Inside a flat case on a robot's wrist, two equal gears carry the tool axis's drive from one shaft to another 125 mm away, at 2,160 rpm and up to 60 N m, reversing often; with two per robot, 300 a year are made. On each 20 mm shaft, measured outward from a common datum, a bearing ends at 124 mm, whose inner ring is 27 mm across, a fixed flange with a 42 mm bore reaches out to 130 mm round one of the two shafts, the key (6 × 6 × 18 mm) is centred at 136 mm, and the shaft ends at 148.2 mm under a washer. The case leaves a radius of 72 mm round each shaft and is packed with grease for long intervals.

Equal gears 125 mm apart have a pitch diameter of 125 mm: module 2.5 with 50 teeth. The tips reach a radius of 65 mm, 7 mm inside the case.

The teeth carry 60 / 0.0625 = 960 N. On a 16 mm face, the root stress is about 960 / (16 × 2.5 × 0.41) = 59 MPa. Wear over long grease intervals is the harder test, so the gear is 16MnCr5, hobbed and then case-hardened, with its bore ground afterwards.

The toothed disc lies from 132 to 148 mm, 2 mm clear of the fixed flange. A 36 mm hub reaches back through the flange's bore with 3 mm of room all round, and ends in a 25 mm step, 1 mm long, that touches only the bearing's inner ring. The bore is thus 24 mm long and covers the whole key. The end at 148 mm leaves the shaft 0.2 mm proud, so the washer doesn't clamp the gear.

The pitch line runs at 14 m/s, fast for grease, so heat in long runs is to be tested.

CAD program (FreeCAD, mm):

```python
"""Transfer gear."""

import math
import FreeCAD as App
import Part
from FreeCAD import Vector

Z = Vector(0, 0, 1)


def polar(radius, angle, z):
    return Vector(radius * math.cos(math.radians(angle)), radius * math.sin(math.radians(angle)), z)


backlash = 0.05  # off each gear's tooth, in modules
key_width, key_height, key_sunk = 6, 6, 3.5
key_top_gap = 0.3
wrist_module = 2.5
shaft_d = 20
transfer_teeth = 50
case_floor = -124
transfer_end = 148
teeth_start = 132
edge = 0.5


def half_tooth(module, count, radius):
    """Half the angle, in degrees, that an involute tooth of 20 degrees covers at this radius."""
    base = module * count / 2 * math.cos(math.radians(20))
    involute = lambda angle: math.tan(angle) - angle
    return math.degrees((math.pi / 2 - backlash) / count + involute(math.radians(20)) - involute(math.acos(base / radius)))


def flank(points):
    curve = Part.BSplineCurve()
    curve.interpolate(points)
    return curve.toShape()


def tooth_gap(module, count, z):
    """The wire round the gap after the tooth on +x."""
    pitch = module * count / 2
    root, tip = pitch - 1.25 * module, pitch + 1.1 * module
    radii = [root + (tip - root) * t for t in (0, 0.06, 0.18, 0.4, 0.7, 1)]
    right = [polar(r, half_tooth(module, count, r), z) for r in radii]
    left = [polar(r, 360 / count - half_tooth(module, count, r), z) for r in radii]
    return Part.Wire([
        flank(right),
        Part.makeLine(right[-1], left[-1]),
        flank(left[::-1]),
        Part.makeLine(left[0], right[0]),
    ])


# The half section of the turned piece, with its outside corners chamfered
start = -case_floor
bore_r = shaft_d / 2
tip_r = wrist_module * (transfer_teeth + 2) / 2
outline = [
    (bore_r + edge, start),
    (12.5, start),
    (12.5, start + 1),
    (18 - edge, start + 1),
    (18, start + 1 + edge),
    (18, teeth_start),
    (tip_r - edge, teeth_start),
    (tip_r, teeth_start + edge),
    (tip_r, transfer_end - edge),
    (tip_r - edge, transfer_end),
    (bore_r + edge, transfer_end),
    (bore_r, transfer_end - edge),
    (bore_r, start + edge),
]
points = [Vector(r, 0, z) for r, z in outline]
section = Part.Face(Part.makePolygon(points + points[:1]))

# Start the revolution mid-gap, so that the seam is cut away with the gap and the keyway
section.rotate(Vector(0, 0, 0), Z, 180 / transfer_teeth)
piece = section.revolve(Vector(0, 0, 0), Z, 360)

# Teeth
gap = Part.Face(tooth_gap(wrist_module, transfer_teeth, teeth_start)).extrude(Z * (transfer_end - teeth_start))
piece = piece.cut([gap.rotated(Vector(0, 0, 0), Z, 360 / transfer_teeth * i) for i in range(transfer_teeth)])

# The keyway in the bore, on +x
keyway_top = bore_r + key_height - key_sunk + key_top_gap
keyway = Part.makeBox(keyway_top, key_width, transfer_end - start, Vector(0, -key_width / 2, start))
piece = piece.cut(keyway)

result = piece
Part.show(result)
```
